Seven cables hang in loops beside a telescopic boom. At each hanger they lie over a round saddle and must be clamped so that none creeps when the boom moves at up to 1 m/s.

- Datum: the saddle's axis; x measured out from the boom's rail.
- Saddle: 30 mm in diameter, ending at x = 100. The hanger's body ends at x = 22.
- Cables: 6 mm in diameter, side by side over the saddle, from x = 40 to x = 82 at 7 mm pitch.
- Two M5 screws pass upright through the saddle at x = 29 and x = 93.
- With the boom closed, hangers stand 42 mm apart along the boom.
- Sun, rain and dust; the cables' sheaths must not be cut.
- 26 a year.

The clamp must press seven soft cables equally without crushing them. I let the part itself set the squeeze. Its two feet close on the saddle, and between them a groove leaves 5.5 mm for the 6 mm cables. Tightening the screws further doesn't pinch the cables any more.

The groove runs from x = 36 to x = 86, so the outer cables clear its ends. The cap is 77.5 mm long, from just beside the hanger's body to the saddle's end, and 26 mm wide, which leaves 16 mm to the next one when the boom is closed. Above the cables it is 7.5 mm thick, with the top edges rounded to 6 mm.

The groove's two long edges, where the cables leave it, are rounded to 2 mm. Left sharp, they would be corners of about 51° that press 0.5 mm into cables that swing with the boom, and could cut the sheaths. The rounding leaves the full squeeze on the middle 20 mm of the cap's width.

Two curved seats and two holes make it awkward to machine. At 26 a year a mould isn't worth making, so it is printed in PA12 powder, which is tough and needs no supports under the curves.

CAD program (CadQuery, mm):

```python
"""Lead cap. Its feet close on the saddle when the leads are squeezed."""

import cadquery as cq


def grid(us, vs):
    return [(u, v) for u in us for v in vs]


def row(start, pitch, count):
    return [start + pitch * k for k in range(count)]


CLEAR = {3: 3.4, 4: 4.5, 5: 5.5, 6: 6.6, 8: 9, 10: 11, 12: 13.5, 16: 17.5, 20: 22}  # ISO 273 medium
FESTOON = ("#2f7a4a rubber", "#2f7a4a rubber", "#e0602a rubber", "#3a3d42 rubber", "#2f7a4a rubber", "#e0602a rubber", "#3a3d42 rubber")
FESTOON_LEAD = 6
SADDLE = 30
LEADS_X, SADDLE_LONG, CAP_SCREWS, CAP_HIGH, CAP_SQUEEZE = row(40, 7, len(FESTOON)), 100, grid((29, 93), (0,)), 28, 0.5  # a cap clamps the leads on each saddle

saddle = cq.Workplane("YZ").circle(SADDLE / 2).extrude(SADDLE_LONG)
groove = (
    cq.Workplane("YZ", origin=(LEADS_X[0] - 4, 0, 0))
    .circle(SADDLE / 2 + FESTOON_LEAD - CAP_SQUEEZE)
    .extrude(LEADS_X[-1] - LEADS_X[0] + 8)
)
screws = cq.Workplane("XY").pushPoints(CAP_SCREWS).circle(CLEAR[5] / 2).extrude(CAP_HIGH)

cap = (
    cq.Workplane("XY", origin=(22.5, 0, 11))
    .box(SADDLE_LONG - 22.5, 26, CAP_HIGH - 11, centered=(False, True, False))
    .edges("|X and >Z")
    .fillet(6)
    .cut(saddle)
    .cut(groove)
    .cut(screws)
)
cap = cap.edges("|X").edges(">>Z[1]").fillet(2)  # the groove's long edges, just above the feet's: sharp, they would cut the leads

result = cap
```
